Each end of a hand-pushed crane bridge hangs from a trolley inside a runway. Two of these plates, with their inner faces 74 mm apart, straddle the trolley's blade and carry a rocking block between them. Take the trolley's middle and the runway's underside as datum. Two M10 bolts through blade and plates lie 135 mm to each side and 26 mm down. The block's trunnion lies in the middle, 27 mm down. It turns a few degrees in a plain bush, 12 x 14 mm and 6 mm long, that is pressed into the plate. One plate takes 2.7 kN there, straight down. Stay at least 5 mm below the runway's underside, since its end caps are as wide as the gap between the plates. The bridge's rail passes 90 mm below the underside. Indoor use, 600 pieces a year.

The plate is a short beam on two bolts 270 mm apart, loaded in the middle: 2.7 kN x 270 / 4 = 182 Nm. It is 6 mm thick, so the bush is held over its full length, and 50 mm high in the middle. Less the bush's 14 mm bore, that leaves a section modulus of about 2,080 mm³ and 88 MPa. Mild steel S235 carries that with a factor of 2.7.

The top edge runs 8 mm below the runway. The bending moment falls toward the bolts, so the lower edge rises from 58 to 36 mm down at the ends. About 10 mm of steel remain round each 10.5 mm bolt hole.

Laser cutting gives the outline and the bolt holes. Only the bush's bore is reamed, with a lead-in for pressing. Zinc plating protects the plate.

CAD program (FreeCAD, mm):

```python
"""Carrier plate."""

import FreeCAD as App
import Part
from FreeCAD import Vector

CARRIER_T, CARRIER_TOP, CARRIER_BOTTOM, CARRIER_END, CARRIER_BOLT = 6, -8, -58, 152, (135, -26)
BLOCK_Z = -27
TRUNNION_BUSH = (12, 14, CARRIER_T)
Z = Vector(0, 0, 1)


def mirrored(half):
    """An outline from its right half."""
    return [*half, *[(-p[0], *p[1:]) for p in reversed(half)]]


LONG_HOLES = [(s * CARRIER_BOLT[0], CARRIER_BOLT[1], 10.5) for s in (-1, 1)]

outline = mirrored([(92, CARRIER_BOTTOM, 10), (CARRIER_END, -36, 8), (CARRIER_END, CARRIER_TOP, 4)])
points = [Vector(x, y, 0) for x, y, radius in outline]
part = Part.Face(Part.makePolygon(points + points[:1])).extrude(Z * CARRIER_T)
for radius in (10, 8, 4):
    corners = [Vector(x, y, CARRIER_T / 2) for x, y, r in outline if r == radius]
    edges = [e for e in part.Edges if any(e.CenterOfMass.distanceToPoint(c) < 1e-4 for c in corners)]
    part = part.makeFillet(radius, edges)

for x, y, d in LONG_HOLES:
    part = part.cut(Part.makeCylinder(d / 2, CARRIER_T + 2, Vector(x, y, -1)))

at, d = Vector(0, BLOCK_Z, CARRIER_T), TRUNNION_BUSH[1]
sink = d + 0.8
part = part.cut(Part.makeCylinder(d / 2, CARRIER_T + 2, at, -Z))
part = part.cut(Part.makeCone(sink / 2, d / 2, (sink - d) / 2, at, -Z))

result = part
Part.show(result)
```
